A finger of a prosthetic hand is bent at its knuckle by a 0.8 mm braided tendon, which takes one full turn round this pulley with its centre line 6.5 mm from the axis. The pulley turns freely on a bronze bush of 4.55 mm outside diameter, in a space 3.5 mm wide and 14.4 mm across, with a spring's coil close to each face. The joint bends 90 degrees in about a second and a half; the tendon pulls with 40 N in use and 63 N when a load is held, in a dry room and without oil. Forty are needed a year.

Acetal slides on bronze without oil and turns cleanly from bar, so the pulley needs neither a bearing nor a mould.

One full turn puts two strands side by side where they cross, 1.6 mm together, so the groove is 1.85 mm wide. Its root is 12.2 mm across, which puts the tendon's centre at 6.5 mm. The rim is 13.8 mm, so the groove is 0.8 mm deep and the tendon lies level with the rim, clear of the printed walls around it.

The width of 2.9 mm leaves 0.3 mm a side, and the rim has the same 0.3 mm. The bore is 4.65 mm, 0.1 mm over the bush. At 90 degrees the two ends of the tendon load it with 1.41 x 63 = 89 N, which is 89 / (4.55 x 2.9) = 6.7 MPa on the bore, low for such slow turning.

The part in build123d (millimetres):

```python
"""Knuckle pulley."""

from collections import namedtuple
from build123d import *

PRINT_GAP = 0.3
KNUCKLE_SLOT = 12.6
KNUCKLE_PIN_D = 3
PIN_RUN = 0.1
BUSH_PRESS = 0.05
Spring = namedtuple("Spring", "wire outside preload room")
KNUCKLE_SPRING = Spring(0.5, 10.4, 80, 8.6)
Sheave = namedtuple("Sheave", "tendon_r outside arbor pin bush tongue spring")
KNUCKLE_SHEAVE = Sheave(6.5, 13.8, 8.3, KNUCKLE_PIN_D, 4.5, KNUCKLE_SLOT - 2 * PRINT_GAP, KNUCKLE_SPRING)
SHEAVE_WIDTH, SHEAVE_GROOVE = 2.9, 1.85
TENDON = 0.8


def turned(profile):
    """Revolves (radius, z) points about z."""
    with BuildSketch(Plane.XZ) as half:
        Polygon(*profile, align=None)
    revolve(half.sketch, Axis.Z)


def pulley_bore(sheave):
    return (sheave.bush + BUSH_PRESS if sheave.bush else sheave.pin) + PIN_RUN


sheave = KNUCKLE_SHEAVE

face, rim = SHEAVE_WIDTH / 2, sheave.outside / 2
half = [(pulley_bore(sheave) / 2, face), (rim, face), (rim, SHEAVE_GROOVE / 2), (sheave.tendon_r - TENDON / 2, SHEAVE_GROOVE / 2)]
with BuildPart() as pulley:
    turned(half + [(r, -z) for r, z in reversed(half)])

result = pulley.part
```
